- Underside of a UAV's left outer wing panel, from leading edge to hinge line. It is bonded to a foam core, which ends 27 mm ahead of the hinge line, and to a 2 mm web along the hinge. With core and upper skin it carries the panel's twist, and beyond x 400, where the spar ends, its bending too: 5.4 N m there at 4 g.
- Datum: panel root x 0, outboard positive; hinge line y 0, forward negative.
- Panel: 600 long, chord tapering from 240 to 160, hinge at 75 % of the chord.
- Outer surface below the chord line, % chord: 1.25: 1.5; 2.5: 2; 5: 2.5; 10: 2.9; 20: 2.95; 30: 2.7; 50: 2; 75: 1.13.
- It meets the upper skin at the leading edge.
- A servo cover, 55.3 x 53.3 mm with 3.65 mm corners, fits flush in it with a gap of 0.35 mm all round, centred at x 300, y -47.
- Sun, rain, wet grass.
- 20 a year, as light as possible.

With a foam core bonded behind it, this skin needs little stiffness of its own, so thickness is what I can save. Where the spar ends, the skins lie 16.4 mm apart on average and are 140 mm wide, so the bending puts 5400 / (16.4 x 140 x 0.45) = 5.2 MPa in them; ABS yields near 40. Between core and web the skin spans 25 mm alone. Even with the whole lift of 4 g on the underside, the air bends it there by less than 0.1 mm, and by some 0.4 mm at the free edge behind the servo window. I form it from ABS to 0.45 mm. The surface is about 0.09 m², which gives some 41 g.

The shape suits forming. It is only about 7 mm deep at the root and has no undercut, because the seam lies at the leading edge. One simple tool is enough for the yearly number.

The servo window is routed after forming, when the skin has its final shape, so its edge matches the flush cover. The skin ends at the hinge line. Behind it the aileron moves separately as far as x 520; the last 80 mm is a fixed trailing edge, which belongs to the wing tip. Paint protects the ABS from the sun.

CAD program (CadQuery, mm):

```python
"""Left outer lower skin."""

import math
import cadquery as cq

SEAM = 0.08  # half of the glue line between two formed shells
WING_SECTION = ((0, 0, 0), (1.25, 1.9, -1.5), (2.5, 2.75, -2), (5, 4, -2.5), (10, 5.7, -2.9), (20, 7.6, -2.95), (30, 8.3, -2.7),
                (40, 8.2, -2.35), (50, 7.5, -2), (60, 6.4, -1.65), (75, 4.2, -1.13), (100, 0.25, -0.25))
ROOT_CHORD, TIP_CHORD = 240, 160
OUTER_L = 600
SKIN = 0.45
WINDOW, WINDOW_R, WINDOW_X, WINDOW_Y = (56, 54), 4, 14, -47
AILERON_X = 286


def surface(section, chord, side, inset=0.0):
    """Points (y, z) of the upper (1) or lower (-1) side from the nose to the hinge line, which is y = 0."""
    rows = [cq.Vector(row[0], row[side]) for row in section]
    roots, run_out = [math.sqrt(row.x) for row in rows[:-1]], rows[-1] - rows[-2]
    curve = cq.Edge.makeSpline(
        rows[:-1],
        tangents=[cq.Vector(0, rows[1].y / roots[1]), run_out * (2 * roots[-1] / run_out.x)],
        parameters=roots,
        scale=False,
    )
    points = []
    for k in range(21):
        at, way = curve.positionAt((k / 20) ** 2), curve.tangentAt((k / 20) ** 2)
        points.append((round((at.x - rows[-2].x) * chord / 100 + side * inset * way.y * (k < 20), 5),
                       round(at.y * chord / 100 - side * inset * way.x, 5)))
    return points


def skin_profile(x, chord, side):
    """Every section's curve has the same knots, so that lofts between them run straight."""
    outside, inside = (
        [(points[0][0], side * SEAM), *points[1:]]
        for points in (surface(WING_SECTION, chord, side, inset) for inset in (0.0, SKIN))
    )
    return (
        cq.Workplane("YZ", origin=(x, 0, 0))
        .spline(outside, parameters=[k * k for k in range(21)])
        .lineTo(*inside[-1])
        .spline(inside[::-1], parameters=[400 - k * k for k in range(20, -1, -1)])
        .close()
        .val()
    )


def wing_skin(side):
    """The upper (1) or lower (-1) skin of a left panel, from the nose to the hinge line."""
    profiles = [skin_profile(0, ROOT_CHORD, side), skin_profile(OUTER_L, TIP_CHORD, side)]
    return cq.Workplane(obj=cq.Solid.makeLoft(profiles, True))


servo_window = (
    cq.Workplane("XY", origin=(AILERON_X + WINDOW_X, WINDOW_Y, -20))
    .box(*WINDOW, 20, centered=(True, True, False))
    .edges("|Z")
    .fillet(WINDOW_R)
)

result = wing_skin(-1).cut(servo_window)
```
